Please design the post of a frame that stands inside a 1.5 m care robot and carries its head and arms. Two posts stand side by side.

Datum is the centre of the foot plate's upper face. Each post stands on that plate 55 mm to one side and ends under a top plate 890.4 mm up. The foot plate has an 8 mm hole under the middle of each post. A waist plate, 4.76 mm thick with its underside 173.5 mm up, is cut to fit round both posts. Four cross pieces, 24 mm high, lie across the rear faces at 398, 581, 715 and 763 mm. The body shells are lowered over the frame through an opening 170 mm wide and 104 mm deep, centred on the datum.

The worst load is a 60 N forward push at the head, 1,150 mm up, shared by the pair. The head should not sway noticeably. Dry indoor air, sometimes damp. 400 a year.

The push makes 60 x 1.15 = 69 N m at the foot, or 34.5 N m for each post. A closed square tube suits this: it is stiff both ways, and its flat faces take the cross pieces and their welds without any shaping.

I take 25.4 mm square tube with a 1.6 mm wall in S235. With a section modulus of about 1,065 mm³ the stress is 32 MPa, far below yield. Sway decides the size: under the full push the posts' top moves about 3.6 mm and the head, 259 mm higher, about 5.3 mm, and a 20 mm tube of the same wall would more than double both. The wall is also thick enough to weld without burning through.

The post is a plain sawn length of 890.4 mm with square ends, which meet the foot and top plates flat. It has no holes of its own: the 8 mm hole in the foot plate vents it while its ends are welded shut and while the coat is baked. Everything joins by welding, and the frame is powder coated afterwards.

CAD program (build123d, mm):

```python
"""Upright. The origin is the middle of its lower end, 55 mm to one side of the brief's datum; Z points up."""

from build123d import *

WALL = 3
SLOT_Z = 200
SHOULDER_Z = 1108
PLATE = 4.76
THICK = 6.35
UPPER_TOP = SLOT_Z - WALL
TUBE = 25.4
TUBE_WALL = 1.6
TUBE_R = 3
STUB = 19.05
FRAME_TOP = SHOULDER_Z - STUB / 2
UPRIGHT_Z = UPPER_TOP + PLATE
UPRIGHT_L = FRAME_TOP - THICK - UPRIGHT_Z
side = TUBE
wall = TUBE_WALL
length = UPRIGHT_L
plane = Plane.XY

with BuildPart() as piece:
    with BuildSketch(plane):
        RectangleRounded(side, side, TUBE_R)
        RectangleRounded(side - 2 * wall, side - 2 * wall, TUBE_R - wall, mode=Mode.SUBTRACT)
    extrude(amount=length)

result = piece.part
```
